This part lines the recess from which a robot's laser scanner looks out, and hides the works behind it. Take the scanner's upright axis and the underside of the 6 mm plate above as datums. The scanner's body ends 51 mm below the plate; its 50 mm round head rises from there to 4 mm below the plate. The opening in the robot's skin has a rim whose back face is 31.5 mm ahead of the axis. It is 292 mm wide at 47 mm below the plate, and each side widens by 0.36 mm per mm of height. Two M4 x 12 screws come down through the plate, 43 mm behind the axis and 100 mm to either side. The scanner must see out across the whole opening. The part carries no load but the odd knock, indoors; 240 a year.

The recess has a floor, a back and two sides that slope two ways, with a flange on top. Folded sheet would leave open corners, so I mould it in ABS with a nearly even wall: 3 mm, and 2.9 mm in the sides.

The floor lies 47 mm below the plate, level with the opening's lower edge, and its underside clears the scanner's body by 1 mm. A 53 mm hole leaves 1.5 mm round the head. The sides follow the opening's slope and draw in by 25 mm each toward the back, so they never cross the view. That slope also frees them from the tool; the back wall has 1.5 degrees of draft.

The front edge stops 0.3 mm short of the rim at the floor and 1.3 mm at the top. At the top the back wall turns into the flange with radii of 1.5 and 4.5 mm, which keeps its thickness even. Two bosses under the flange take threaded inserts for the M4 screws, with 1 mm radii at their roots.

The part in FreeCAD (millimetres):

```python
"""Pocket liner. Its back wall turns into the flange at an even thickness.

The origin is on the ground in the robot's middle; x runs out through the opening and z up.
The scanner's axis stands at x = 314, and the plate's underside lies at z = 228.
"""

import math
import FreeCAD as App
import Part
from FreeCAD import Vector

SKIN = 2  # thickness of the robot's aluminium skin
SEAM = 0.3  # gap between the front edge and the rim, at the floor
TAPE = 0.5  # foam tape between the skin and the rim
DRAFT = math.tan(math.radians(1.5))
BASE_X = 358
BASE_Y = 260
SHELL_FRONT_Z = 234
NOTCH_Z, NOTCH_Y, NOTCH_SLOPE, NOTCH_RIM = 181, 146, 0.36, 10
TOP_T = 6
TOP_Z = SHELL_FRONT_Z - TOP_T
SCANNER_X = 314
SCANNER_D = 50
POCKET_X, POCKET_TAPER = 283, 25
POCKET_WALL, POCKET_FLANGE_X, POCKET_FLANGE_Y, POCKET_BOSS = 3, 264, 110, 10
POCKET_BLEND, BOSS_BLEND = POCKET_WALL / 2, 1  # the roots of the pocket's flange and of its bosses
POCKET_SCREWS = [Vector(POCKET_FLANGE_X + 7, y, TOP_Z) for y in (-100, 100)]
DOWN = Vector(0, 0, -1)


def outline(points):
    """A closed wire through the corners."""
    return Part.makePolygon(points + points[:1])


def along_y(points, y0, y1):
    """Extrudes a sketch in (x, z)."""
    return Part.Face(outline([Vector(x, y0, z) for x, z in points])).extrude(Vector(0, y1 - y0, 0))


def edges_at(shape, spots):
    """The edges whose centres lie at the spots."""
    return [e for e in shape.Edges if any(e.CenterOfMass.distanceToPoint(spot) < 0.01 for spot in spots)]


def pocket_form(wall):
    """The scanner's pocket with a wall round it, run on out through the shell."""
    mouth, far = BASE_X - SKIN - NOTCH_RIM, BASE_X + 30
    spread = POCKET_TAPER / (mouth - POCKET_X)

    def section(z):
        back = POCKET_X - wall - (z - NOTCH_Z) * DRAFT
        half = NOTCH_Y + 1.1 * wall + (z - NOTCH_Z) * NOTCH_SLOPE
        narrow, wide = [half + (x - mouth) * spread for x in (back, far)]
        return outline([Vector(back, -narrow, z), Vector(far, -wide, z), Vector(far, wide, z), Vector(back, narrow, z)])

    form = Part.makeLoft([section(NOTCH_Z - wall), section(TOP_Z)], True)
    edges = [e for e in form.Edges if e.CenterOfMass.z < TOP_Z - 1 and e.CenterOfMass.x < far - 1]
    return form.makeFillet(3 + wall, edges)


def back(z):
    return POCKET_X - (z - NOTCH_Z) * DRAFT, z


def outside(z):
    return back(z)[0] - POCKET_WALL, z


mouth, under, root = BASE_X - SKIN - TAPE - NOTCH_RIM - SEAM, TOP_Z - POCKET_WALL, TOP_Z - 2 * POCKET_WALL

flange = along_y(
    [(POCKET_FLANGE_X, TOP_Z), back(TOP_Z), back(root), outside(root), outside(under), (POCKET_FLANGE_X, under)],
    -POCKET_FLANGE_Y, POCKET_FLANGE_Y)
flange = flange.makeFillet(POCKET_BLEND + POCKET_WALL, edges_at(flange, [Vector(back(TOP_Z)[0], 0, TOP_Z)]))
flange = flange.makeFillet(POCKET_BLEND, edges_at(flange, [Vector(outside(under)[0], 0, under)]))

pocket = pocket_form(POCKET_WALL).cut(pocket_form(0))
pocket = pocket.cut(Part.makeBox(SCANNER_X - POCKET_FLANGE_X, 2 * POCKET_FLANGE_Y, SHELL_FRONT_Z - root,
                                 Vector(POCKET_FLANGE_X, -POCKET_FLANGE_Y, root)))
pocket = pocket.fuse(flange).removeSplitter()
corners = [Vector(POCKET_FLANGE_X, y, (under + TOP_Z) / 2) for y in (-POCKET_FLANGE_Y, POCKET_FLANGE_Y)]
pocket = pocket.makeFillet(4, edges_at(pocket, corners))

bosses = [Part.makeCone(5, 5 - POCKET_BOSS * DRAFT, POCKET_BOSS, screw, DOWN) for screw in POCKET_SCREWS]
pocket = pocket.fuse(bosses).removeSplitter()
roots = [Vector(screw.x, screw.y, under) for screw in POCKET_SCREWS]
pocket = pocket.makeFillet(BOSS_BLEND, edges_at(pocket, roots))

pocket = pocket.cut(along_y(
    [(mouth, NOTCH_Z - POCKET_WALL), (BASE_X + 40, NOTCH_Z - POCKET_WALL), (BASE_X + 40, TOP_Z), (mouth - 1, TOP_Z)],
    -BASE_Y, BASE_Y))
for screw in POCKET_SCREWS:
    pocket = pocket.cut(Part.makeCylinder(5 / 2, POCKET_BOSS, screw, DOWN))
pocket = pocket.cut(Part.makeCylinder((SCANNER_D + 3) / 2, POCKET_WALL, Vector(SCANNER_X, 0, NOTCH_Z), DOWN))

result = pocket
Part.show(result)
```
